The electronics of a racing quadcopter sit in a light cage. This part closes one side and ties the camera support, rear foot, roof and antenna mount together. Datum: craft centre, y aft, z up from the base plate.

- It rests on two ledges at z 4, from y -27.5 to -19.5 and 19.5 to 27.5 mm.
- M2.5 screws from outside at (y, z) -23.5, 7.5; 23.5, 8; -1.8, 20; and 21.3, 15.5.
- The camera's pivot screw has a 4 mm head at -23.5, 14. It must be reachable with the cage closed.
- Leads and plugs pass out between the ledges, up to z 12. The stack of circuit boards reaches 1.4 mm past the part's inner face there, from y -18 to 18 and z 1.8 to 8.4.
- Propellers sweep 38 mm round axes at y ±53, 36 mm outboard of the part's inner face, from z 18 up.
- The same part fits left and right; 4,000 a year.

Everything this part joins lies in one plane, so a flat plate is enough. It is cut by laser from 1.5 mm 7075-T6, whose strength allows slim legs without folds.

The outline is an arch. Two 8 mm legs stand on the ledges, and the opening between them rises from z 12 at the legs to z 16.5 toward the front, clear of the leads. The plate is 55 mm long and goes no further than the legs, so the propeller tips pass its corners by about 5 mm.

Four 2.7 mm holes take the M2.5 screws. A 4.6 mm hole surrounds the pivot screw's head, so the pilot can loosen and reset the camera from outside.

The upper edge falls toward the tail, parallel to the line through the two roof screws. Tumbling eases the edges where leads pass.

CAD program (OpenSCAD, mm):

```openscad
// Side plate.

$fn = 96;

M25_CLEAR = 2.7;
BASE_Z = 2;
BASE_T = 3;
DECK = BASE_Z + BASE_T;
PIVOT_Y = -23.5;
PIVOT_Z = 19;
POST_W = 8;
SIDE_T = 1.5;
FOOT_H = 4;
STOP_ARM = 6.5;  // from the camera's pivot down to the side screw, whose tip ends the tilt
REAR_SCREW_H = 8;
LEDGE = DECK + FOOT_H;
CAGE_END = -PIVOT_Y + POST_W / 2;
LEG_IN = -PIVOT_Y - POST_W / 2;
SIDE_KNEE = 23;
SIDE_NOSE = [-22, 37];
SIDE_TAIL = [24, 28];
SIDE_HEEL = 22;
ARCH_SPRING = 17;  // opening at the board stack
ARCH_FRONT = [-14, 21.5];
ARCH_REAR = [12, 18.5];
PIVOT_ACCESS = 4.6;
ROOF_FRONT = [-20.5, 36];
ROOF_SLOPE = 11;
ROOF_SCREWS = [20.5, 44];
SCREW_DROP = 7.2;

// Points of the arc that rounds corner p, between its neighbours a and b.
function arc(a, p, b, r) =
    let (from = atan2(p.y - a.y, p.x - a.x),
         to = atan2(b.y - p.y, b.x - p.x),
         turn = (to - from + 540) % 360 - 180,
         side = sign(turn),
         centre = p - r * tan(abs(turn) / 2) * [cos(from), sin(from)]
                  + side * r * [-sin(from), cos(from)],
         steps = max(1, ceil(abs(turn) / 360 * $fn)))
    [for (i = [0:steps])
        let (h = from + turn * i / steps)
        centre + side * r * [sin(h), -cos(h)]];

// A face from corners [x, y, radius].
module outline(corners) {
    n = len(corners);
    xy = [for (c = corners) [c.x, c.y]];
    polygon([for (i = [0:n - 1])
        each arc(xy[(i + n - 1) % n], xy[i], xy[(i + 1) % n], corners[i][2])]);
}

ROOF_HOLES = [for (along = ROOF_SCREWS)
    ROOF_FRONT + along * [cos(ROOF_SLOPE), -sin(ROOF_SLOPE)]
               - SCREW_DROP * [sin(ROOF_SLOPE), cos(ROOF_SLOPE)]];
POST_HOLES = [[PIVOT_Y, PIVOT_Z - STOP_ARM], [-PIVOT_Y, DECK + REAR_SCREW_H]];

// Drawn flat: x is the craft's y, and y is the height above the base plate's upper face plus DECK, 5 mm.
module side_outline() {
    outline([
        [-CAGE_END, LEDGE, 0.5],
        [-LEG_IN, LEDGE, 0.5],
        [-LEG_IN, ARCH_SPRING, 2],
        [ARCH_FRONT.x, ARCH_FRONT.y, 4],
        [ARCH_REAR.x, ARCH_REAR.y, 4],
        [LEG_IN, ARCH_SPRING + 0.5, 1.5],
        [LEG_IN, LEDGE, 0.5],
        [CAGE_END, LEDGE, 0.5],
        [CAGE_END, SIDE_HEEL, 4],
        [SIDE_TAIL.x, SIDE_TAIL.y, 3],
        [SIDE_NOSE.x, SIDE_NOSE.y, 1.5],
        [-CAGE_END, SIDE_KNEE, 6]
    ]);
}

linear_extrude(height = SIDE_T)
    difference() {
        side_outline();
        for (p = concat(ROOF_HOLES, POST_HOLES))
            translate(p) circle(d = M25_CLEAR);
        translate([PIVOT_Y, PIVOT_Z]) circle(d = PIVOT_ACCESS);
    }
```
